- Hollow shaft, the middle one of three nested shafts in a lapping machine. It carries torque from a gear wheel at its foot up to the hub of the sun gear.
- Heights are from the underside of the inner shaft's lower bearing.
- Inside: bearings 45 x 68 x 12 at 0 and 722, with a 52 mm spacer tube between them, and a seal 50 x 68 x 8 at 737.
- Outside: bearings 90 x 125 x 18 at 65 and 578, with a spacer tube between their inner rings. A seal lip for a 100 mm shaft runs at 646 to 658.
- The wheel sits at 17 to 65 and the hub at 666 to 719. Both have 85 mm bores and 16 x 10 x 40 keys. An M80 x 2 nut with tab washer, 17 mm high, holds each from its outer end.
- 215 N m either way, at up to 28 rpm.
- Sixty a year.

The neighbours inside and outside set the diameters here; strength doesn't. Even if the section were cut all round to the key seats' floor, 73 over 60 mm, the torque gives 16 x 215,000 x 73/(π(73⁴ - 60⁴)) = 5 MPa. C45 hollow bar, turned and then ground on its seats, is ample and saves boring out a solid.

- The bore is 60 mm, which clears the 52 mm spacer tube by 4 mm all round.
- A 100 mm collar stops the upper bearing from below and the hub from above, and the seal runs on it.
- The upper bearing seat is 90.02 mm and tight. The lower is 89.98 mm, so the nut can push wheel, ring and spacer up against the collar. Between them the sleeve drops to 88 mm, and the upper ring slides past.
- The 6 mm deep key seats leave 6.5 mm of wall.
- The lower inner seat is 68.02 mm and 0.5 mm deeper than its bearing, which can float as the shafts warm.
- The upper inner bearing stands on the shoulder at 722. The bearing's own corner can be as small as 0.6 mm, so on a 0.8 mm radius its ring could ride up to 0.2 mm off the shoulder. The sleeve's shoulders therefore have a radius of 0.5 mm at most, and the ring sits flat.

The part in FreeCAD (millimetres):

```python
"""Sun sleeve."""

import FreeCAD as App
import Part
from FreeCAD import Vector
import math

LEAD_IN = 1
SHOULDER_R = 0.5  # at most; the inner bearings' own corners can be as small as 0.6
SNUG = 0.01
TIGHT = 0.02
KEYED_PLAY = 0.04
SLIDING = 0.02
END_FLOAT = 0.5
SUN_WHEEL_Z = 371
SPINDLE_Z0 = 419
SPINDLE_Z1 = 950
SLEEVE_D = 90
SLEEVE_Z0 = 354
SLEEVE_Z1 = 1100
SLEEVE_SEAT = 85
SLEEVE_NECK = 100
CENTRE_BEARING_Z = 1076
SUN_HUB_Z = 1020
SUN_NUT_Z = 1073
SUN_KEY_H = 25
KEYS = {17: (5, 5), 15: (5, 5), 25: (8, 7), 42: (12, 8), 45: (14, 9), 50: (14, 9), 55: (16, 10), 85: (16, 10), 130: (20, 12), 150: (20, 12)}  # DIN 6885; smaller on hollow shafts
LOCK_NUTS = {"KM29": (145, 2, 190, 24, 171, 14, 6, 2, 67.3, 16, 18), "KM16": (80, 2, 105, 15, 95, 8, 3.5, 1.75, 36.3, 10, 12),
             "KM9": (45, 1.5, 65, 10, 56, 6, 2.5, 1.25, 19.8, 6, 7)}
BEARINGS = {"32932": (160, 220, 38, 188), "61918": (90, 125, 18, 104), "61909": (45, 68, 12, 53),
            "6211": (55, 100, 21, 69.4), "6203": (17, 40, 12, 24.4), "22206": (30, 62, 20, 42)}


def contour(z0, *steps, datum=0):
    """The line of a shaft or bore in steps of (diameter, up to z); small steps are ramps."""
    points = [(steps[0][0] / 2, z0 - datum)]
    for (d, z), (following, _) in zip(steps, steps[1:]):
        ramp = 1 if abs(d - following) <= 3 else 0
        points += [(d / 2, z - datum - ramp), (following / 2, z - datum + ramp)]
    return points + [(steps[-1][0] / 2, steps[-1][1] - datum)]


def lathed(outside, inside, lead=LEAD_IN):
    """A turned piece between two contours: square edges get a lead-in, square shoulders a radius."""
    loop = [Vector(r, 0, z) for r, z in outside + inside[::-1]]
    corners = []  # each a point, the two ends of a lead-in, or three points of an arc
    for before, corner, after in zip(loop[-1:] + loop, loop, loop[1:] + loop[:1]):
        back, on = before - corner, after - corner
        room = min(back.Length, on.Length)
        square = abs(back.dot(on)) <= 1e-6
        convex = back.cross(on).y > 0
        back.normalize()
        on.normalize()
        if not square:
            corners.append([corner])
        elif convex:
            size = lead if room >= 4 * lead else lead / 2
            corners.append([corner + back * size, corner + on * size])
        else:
            middle = corner + (back + on) * (SHOULDER_R * (1 - math.sqrt(0.5)))
            corners.append([corner + back * SHOULDER_R, middle, corner + on * SHOULDER_R])
    edges = []
    for previous, points in zip(corners[-1:] + corners, corners):
        edges.append(Part.LineSegment(previous[-1], points[0]).toShape())
        if len(points) == 2:
            edges.append(Part.LineSegment(*points).toShape())
        elif len(points) == 3:
            edges.append(Part.Arc(*points).toShape())
    return Part.Face(Part.Wire(edges)).revolve(Vector(0, 0, 0), Vector(0, 0, 1), 360)


def slot(x, z0, z1, width, depth):
    """An upright round-ended slot with its end centres at z0 and z1, from x to x + depth."""
    r = width / 2
    a, b = Vector(x, -r, z0), Vector(x, -r, z1)
    c, d = Vector(x, r, z1), Vector(x, r, z0)
    wire = Part.Wire([
        Part.LineSegment(a, b).toShape(),
        Part.Arc(b, Vector(x, 0, z1 + r), c).toShape(),
        Part.LineSegment(c, d).toShape(),
        Part.Arc(d, Vector(x, 0, z0 - r), a).toShape(),
    ])
    return Part.Face(wire).extrude(Vector(depth, 0, 0))


def keyseat(d, z, length):
    """Seat for a parallel key in the +x side of a shaft, centred at z."""
    width, height = KEYS[d]
    reach = (length - width) / 2
    return slot(d / 2 - 0.6 * height, z - reach, z + reach, width, height)


def tab_slot(nut, z0, z1):
    """For the inner tab of a lock washer, on the -x side of a shaft."""
    width, floor = LOCK_NUTS[nut][10], LOCK_NUTS[nut][8]
    return slot(-floor, z0, z1, width, -10)


length, seat, width = SLEEVE_Z1 - SLEEVE_Z0, BEARINGS["61909"][1] - SNUG, BEARINGS["61909"][2]
thread, keyed = LOCK_NUTS["KM16"][0], SLEEVE_SEAT - KEYED_PLAY
part = lathed(
    contour(SLEEVE_Z0, (thread, SUN_WHEEL_Z - 4), (thread - 3, SUN_WHEEL_Z + 1), (keyed, SPINDLE_Z0 + 1), (SLEEVE_D - SLIDING, SPINDLE_Z0 + 25),
            (SLEEVE_D - 2, SPINDLE_Z1 - 25), (SLEEVE_D + TIGHT, SPINDLE_Z1), (SLEEVE_NECK, SUN_HUB_Z), (keyed, SUN_NUT_Z - 1),
            (thread - 3, SUN_NUT_Z + 4), (thread, SLEEVE_Z1), datum=SLEEVE_Z0),
    contour(0, (seat + SNUG + SLIDING, width + END_FLOAT), (60, CENTRE_BEARING_Z - SLEEVE_Z0), (seat, length)))
for z in (SUN_WHEEL_Z, SUN_HUB_Z):
    part = part.cut(keyseat(SLEEVE_SEAT, z + SUN_KEY_H - SLEEVE_Z0, 40))
part = part.cut(tab_slot("KM16", 0, SUN_WHEEL_Z - SLEEVE_Z0))
part = part.cut(tab_slot("KM16", SUN_NUT_Z - SLEEVE_Z0, length))

result = part.removeSplitter()
Part.show(result)
```
